Background: a rod in a robot's palm has to bend the finger's middle joint without disturbing the knuckle it passes. A small lever on the knuckle axle takes the rod's pull and hands it to a link. Design that lever.

Positions are from the axle's centre, with the finger straight:
- axle 2.97 mm, in a window 7.4 mm wide;
- rod pin 2 mm, 6 mm long and locked in the lever with retaining compound, 7.5 behind and 0.2 above. The rod ends in an eye of 2.8 mm radius round a ball 3 mm wide, and tilts sideways by up to 12 degrees;
- link pin 2 mm, 5.5 behind and 4.6 above. It is fixed in the link, whose two arms pass outside the lever, 7.4 mm apart.

The rod pulls down with 490 N, which the link answers with up to 590 N. The lever turns from -56 to 81 degrees. A guard stands 10.6 mm behind the axle. Greased; a million grips; 800 a year.

The link's pin turns in the lever under the higher force, so it gets the full width of 7.2 mm: 590 N on 2 x 7.2 mm is 41 MPa. The rod's eye needs a slot, 3.1 mm wide, that stops 3.0 mm above the rod pin. Two cheeks of 2.05 mm remain there, joined by the solid part above. The rod pin reaches 1.45 mm into each: 490 N on 2 x 2 x 1.45 mm is 84 MPa. It doesn't turn there, and 7075 yields only at several times that.

It is milled from 7075. Aluminium would wear against hardened pins, so the part is hard anodised, bores included. The coating closes a hole by 0.025 mm, so the axle's bore is reamed to 3.03 and the pins' bores to 2.06.

The outline is a belt round three circles: 2.9 mm radius at the axle and 2.2 at each pin. Its furthest point is 9.7 mm from the axle, 0.9 mm clear of the guard.

The part in FreeCAD (millimetres):

```python
"""Rocker, from the axle's centre, +y toward the palm. It is drawn turned back by 24 degrees from its place in the straight finger, so that the link's pin lies straight above the rod's. The link's pin runs in it over its whole width."""

import math
import FreeCAD as App
import Part
from FreeCAD import Vector

PIN_COATED = 2.06
PIVOT_COATED = 3.03
LEAD_IN = 0.3
SLOT = 3.1  # takes the rod's ball
ROD_EYE = 2.8
HUB_R = 2.9
GUARD_Y = -11.8
ROCKER_W, ROCKER_EYE = 7.2, 2.2
ROCKER_IN, ROCKER_OUT = (-7.5, 0.2), (-5.5, 4.6)
ROCKER_LEAN = math.degrees(math.atan2(ROCKER_OUT[0] - ROCKER_IN[0], ROCKER_OUT[1] - ROCKER_IN[1]))
X = Vector(1, 0, 0)


def belt(*wheels):
    """The (y, z) outline that runs anticlockwise round circles (u, v, radius)."""
    outs = []
    for (u0, v0, r0), (u1, v1, r1) in zip(wheels, wheels[1:] + wheels[:1]):
        turn = math.atan2(v1 - v0, u1 - u0) - math.acos((r0 - r1) / math.hypot(u1 - u0, v1 - v0))
        outs.append(Vector(0, math.cos(turn), math.sin(turn)))
    edges = []
    for k, (u, v, r) in enumerate(wheels):
        centre, before, after = Vector(0, u, v), outs[k - 1], outs[k]
        middle = (before + after).normalize()
        start, end = centre + before * r, centre + after * r
        edges.append(Part.Arc(start, centre + middle * r, end).toShape())
        u1, v1, r1 = wheels[(k + 1) % len(wheels)]
        edges.append(Part.LineSegment(end, Vector(0, u1, v1) + after * r1).toShape())
    return Part.Face(Part.Wire(edges))


def across(face, width):
    """Extrudes a (y, z) face to both sides."""
    return face.translated(X * (-width / 2)).extrude(X * width)


def cross_hole(spot, d, width, lead):
    """A pin's hole along x at (y, z), with its lead-in on the right."""
    mouth = Part.makeCone(d / 2 + lead, d / 2, lead, Vector(width / 2, *spot), X * -1)
    wall = Part.makeCylinder(d / 2, width - lead, Vector(width / 2 - lead, *spot), X * -1)
    return mouth.fuse(wall)


def swung(spot, angle):
    """(y, z) turned about x as a finger bends, toward the palm."""
    c, s = math.cos(math.radians(angle)), math.sin(math.radians(angle))
    return spot[0] * c + spot[1] * s, spot[1] * c - spot[0] * s


ROCKER_PINS = [swung(spot, -ROCKER_LEAN) for spot in (ROCKER_IN, ROCKER_OUT)]
ROCKER_BRIDGE = ROCKER_PINS[0][1] + ROD_EYE + 0.2

rocker = across(belt((0, 0, HUB_R), *((*spot, ROCKER_EYE) for spot in ROCKER_PINS[::-1])), ROCKER_W)
rocker = rocker.cut(Part.makeBox(SLOT, 2 * HUB_R - GUARD_Y, ROCKER_BRIDGE + 2 * HUB_R,
                                 Vector(-SLOT / 2, GUARD_Y, -2 * HUB_R)))
rocker = rocker.cut(cross_hole((0, 0), PIVOT_COATED, ROCKER_W, LEAD_IN))
for spot in ROCKER_PINS:
    rocker = rocker.cut(cross_hole(spot, PIN_COATED, ROCKER_W, LEAD_IN))

result = rocker.removeSplitter()
Part.show(result)
```
